- Seals a piezo mesh disc that turns water into mist. One seal lies on each side of the disc.
- The disc is 16 mm across and 0.7 mm thick. It vibrates at 110 kHz and must stay free to do so.
- Each side leaves a gap of 0.8 mm between the disc and a flat plastic face.
- On the water side a spigot, 8.6 mm across and 0.4 mm high, stands in the middle of that face. On the mist side the face has an 8 mm opening, which must stay clear.
- The pocket round the disc is 16.4 mm across.
- Always wet on one side, with no pressure beyond a few centimetres of water.
- The pocket is welded shut, so the seal can't be replaced.
- 60,000 a year.

A flat ring is enough, because the water has almost no pressure and both faces are flat. Silicone is soft enough to let the disc vibrate, and it keeps its spring in water, which matters in a pocket that is never opened again.

The ring is 1 mm thick. In the 0.8 mm gap it is squeezed by 0.2 mm, a fifth of its thickness.

Its outside matches the disc at 16 mm and clears the pocket by 0.2 mm all round. The 11 mm bore clears the spigot by 1.2 mm, so the pocket's wall, not the spigot, centres the ring. Both rings and the disc are therefore laid in the pocket first, and the face with the spigot closes it. The sealing band is 2.5 mm wide before the squeeze. One size serves both sides, so they can't be mixed up.

The squeeze sets the size of the bore. Silicone keeps its volume when squeezed, so the ring's 106 mm³ spread over 133 mm² in the 0.8 mm gap. When they fill the pocket to its wall, the bore closes to about 10 mm, clear of the opening and the spigot. Even if the outside stayed at 16 mm, the bore would close only to 9.3 mm. A 9 mm bore would fit the spigot closely, but it would close to 7.1 mm and lap into the 8 mm opening, which must stay clear.

A steel-rule die cuts bore and outside from sheet, and no mould is needed.

CAD program (build123d, mm):

```python
"""Atomiser seal."""

from build123d import *

ATOMISER_D = 16
SEAL_T = 1
SEAL_BORE = 11  # closes to about 10 when squeezed, clear of the 8 mm opening
CUT = Mode.SUBTRACT


def annulus(r0, r1):
    with BuildSketch() as s:
        Circle(r1)
        if r0:
            Circle(r0, mode=CUT)
    return s.sketch


def layer(sketch, z0, z1, mode=Mode.ADD):
    """Extrudes the sketch straight from z0 to z1 in the piece that is being built."""
    extrude(Pos(0, 0, z0) * sketch, z1 - z0, dir=(0, 0, 1), mode=mode)


with BuildPart() as p:
    layer(annulus(SEAL_BORE / 2, ATOMISER_D / 2), 0, SEAL_T)

result = p.part
```
